- Keeps cuttings off a belt drive under a mower's deck. 500 a year.
- Datum: the cutter's axis and the deck's underside; forward is plus.
- A pulley of 112 mm diameter turns on the axis. One of 90 mm turns 247 mm behind it, and can move 19 mm forward and 25 mm back to tension the belt. Its bolt head is the lowest point, 37 mm down.
- A 50 mm hub goes down through the guard on the axis. It widens to 100 mm at 50 mm down. The cutter's bar turns below that, but the ends of its two knife bolts, 300 mm from the axis, reach up to 47.6 mm below the deck. Hub and cutter slide off the shaft together once the bolt in its end is out.
- The deck has captive M6 nuts at −354 and −147 mm, 76 mm to each side. None can go further forward, where the engine's mounting plate covers the deck. Under the deck, the bolt heads of engine and generator start 87 mm to each side.
- The guard must come off from below for a new belt. Wet grass at high speed.

The depth is squeezed between the bolt head at 37 mm and the spinning knife bolts at 47.6 mm. A guard 41 mm deep in 1.5 mm sheet leaves 2 mm inside; outside it leaves 6.6 mm to the knife bolts and about 9 mm to the hub flange.

I fold it as a hat section: a trough 126 mm wide outside, with a 22 mm foot along each side. That clears the large pulley by 5.5 mm a side. The trough runs from −366 to 68 mm, so the rear pulley keeps its full travel. The ends are folded up towards the deck to shut out cuttings; they stop 2 mm short of it, with small gaps at the corners.

All four bolts are behind the axis, so the front overhangs them by more than 200 mm. The trough's sides give it the stiffness for that. A 56 mm hole passes the hub with 3 mm all round. The hub's flange is too wide for it, so cutter and hub come off before the guard.

DC01 folds cleanly at a 2.5 mm inside radius and is powder coated. Laser and press brake need no tooling at 500 a year.

CAD program (OpenSCAD, mm):

```openscad
// Belt guard.

$fn = 96;

T15 = 1.52;
THIN_R = 2.5;
CLEAR_M6 = 6.6;
DECK_X = 42;
BLADE_HUB_D = 50;
// belt guard
GUARD_X = [-324, 110];
GUARD_HALF = 63;
GUARD_H = 41;
GUARD_FOOT = 22;
GUARD_BOLTS = [for (x = [-312, -105], s = [-1, 1]) [x, s * (GUARD_HALF + 13)]];
eps = 0.01;

function arc(centre, r, start, end, n = $fn / 4) =
    [for (i = [0:n]) let (a = start + (end - start) * i / n)
        centre + r * [cos(a), sin(a)]];

function reversed(points) = [for (i = [len(points) - 1:-1:0]) points[i]];

function flipped(points) = [for (p = points) [-p.x, p.y]];

// One side of a hat's outline, from foot to top, at a depth below its outer face.
function hat_side(half, height, foot, t, radius, depth) = concat(
    [[half + foot, t - depth]],
    arc([half + radius, t + radius], radius + depth, 270, 180),
    arc([half - radius - t, height - radius - t], radius + t - depth, 0, 90)
);

// A hat section standing on y = 0.
module hat(half, height, foot, t) {
    near = hat_side(half, height, foot, t, THIN_R, 0);
    far = hat_side(half, height, foot, t, THIN_R, t);
    polygon(concat(near, reversed(flipped(near)), flipped(far), reversed(far)));
}

// A flange on the edge of a sheet's outer face: it runs out along +x,
// folds down and goes on for width.
module flange(length, t, radius, width) {
    outer = radius + t;
    centre = [0, -outer];
    rotate([90, 0, 0])
        linear_extrude(length, center = true)
            polygon(concat(
                [[-eps, 0]],
                arc(centre, outer, 90, 0),
                [[outer, -outer - width], [radius, -outer - width]],
                arc(centre, radius, 0, 90),
                [[-eps, -t]]
            ));
}

// Drawn upside down, with its origin on the blade's axis.
module belt_guard() {
    difference() {
        union() {
            translate([GUARD_X[0] - DECK_X, 0, 0])
                rotate([90, 0, 90])
                    linear_extrude(GUARD_X[1] - GUARD_X[0])
                        hat(GUARD_HALF, GUARD_H, GUARD_FOOT, T15);

            // its ends keep the cuttings off the belt
            for (i = [0, 1])
                translate([GUARD_X[i] - DECK_X, 0, GUARD_H])
                    mirror([1 - i, 0, 0])
                        flange(2 * (GUARD_HALF - 7), T15, THIN_R, GUARD_H - 6);
        }

        for (p = GUARD_BOLTS)
            translate([p.x - DECK_X, p.y, -eps])
                cylinder(h = T15 + 2 * eps, d = CLEAR_M6);

        translate([0, 0, GUARD_H - T15 - eps])
            cylinder(h = T15 + 2 * eps, r = BLADE_HUB_D / 2 + 3);
    }
}

belt_guard();
```
